The robot's battery rattles in its well unless something takes up the play above it. That something is your part.

The pack weighs 420 g, and its flat top is 135 × 38 mm with 6 mm corners. It rests on ribs below. Above it, the well's roof is 1.4 mm away, give or take moulding tolerance. Take the middle of the pack's top as the origin. The leads leave through a 12 × 12 mm opening in the roof, centred at x = -11.5, y = 21.2, and nothing may cover or pinch them.

Knocks over door sills reach perhaps 10 g. The pack gets warm on charge, and it is taken out for replacement from below, so the part should come away with it. One per robot, 200,000 a year.

A gap of 1.4 mm that varies from robot to robot calls for something soft. A 2 mm foam sheet is squeezed by 30 % there, so it still presses if the gap grows by a few tenths.

The size follows from the leads. Their opening begins at y = 15.2. A strip 26 mm wide, centred on the pack, ends at y = 13 and stays 2.2 mm clear. Its length of 110 mm leaves 12.5 mm at each end, so it needn't be placed with care lengthwise. Across the pack it needs more care: the pack's top can itself shift 0.6 mm in the well, which leaves 1.6 mm of the 2.2 mm. The strip must lie within 1.5 mm of the pack's middle, or it may cover the leads' opening.

A 10 g knock makes 0.42 × 98 = 41 N. Over 110 × 26 mm that is 0.014 MPa, a light load for microcellular polyurethane foam. The sheet should be of that kind, as it takes little set when it stays squeezed on a warm pack. Polyethylene foam would slowly stay flat and let the pack rattle.

It is a plain rectangle with 2 mm corners, cut from sheet with a steel-rule die. Adhesive holds it to the pack, so both come out together.

The part in build123d (millimetres):

```python
"""Battery pad."""

import functools
from build123d import *

DRAFT = 0.7
BATTERY_PAD = (110, 26, 2)
ORIGIN = (0, 0)


def poly(points, r=0):
    """A polygon, its corners rounded by r."""
    points = [tuple(p) for p in points]
    if sum(a[0] * b[1] - a[1] * b[0] for a, b in zip(points, points[1:] + points[:1])) < 0:
        points.reverse()
    face = Face(Wire.make_polygon(points))
    return face.fillet_2d(r, face.vertices()) if r else face


def rect(x0, x1, y0, y1, r=0):
    return poly(((x0, y0), (x1, y0), (x1, y1), (x0, y1)), r)


def panel(width, height, r=0, at=ORIGIN):
    return rect(at[0] - width / 2, at[0] + width / 2, at[1] - height / 2, at[1] + height / 2, r)


def prism(sketch, z0, z1, draft=None):
    """The sketch drawn from z0 to z1. It narrows on its way by the draft, unless it is 3 mm high or less."""
    draft = DRAFT * (abs(z1 - z0) > 3.01) if draft is None else draft
    solid = Solid.extrude(Pos(0, 0, z0) * sketch, (0, 0, z1 - z0))
    sides = [face for face in solid.faces() if abs(face.normal_at().Z) < 0.5]
    return solid.draft(sides, Plane((0, 0, z0), z_dir=(0, 0, z1 - z0)), draft) if draft else solid


def pad(sketches, z0, z1, draft=None, on=Plane.XY, mode=Mode.ADD):
    """Extrudes one sketch or several onto the piece that is being built."""
    add([on.location * prism(s, z0, z1, draft) for s in (sketches if isinstance(sketches, list) else [sketches])], mode=mode)


piece = functools.cache


@piece
def make_battery_pad():
    with BuildPart() as cushion:
        pad(panel(*BATTERY_PAD[:2], 2), 0, BATTERY_PAD[2])
    return cushion.part


result = make_battery_pad()
```
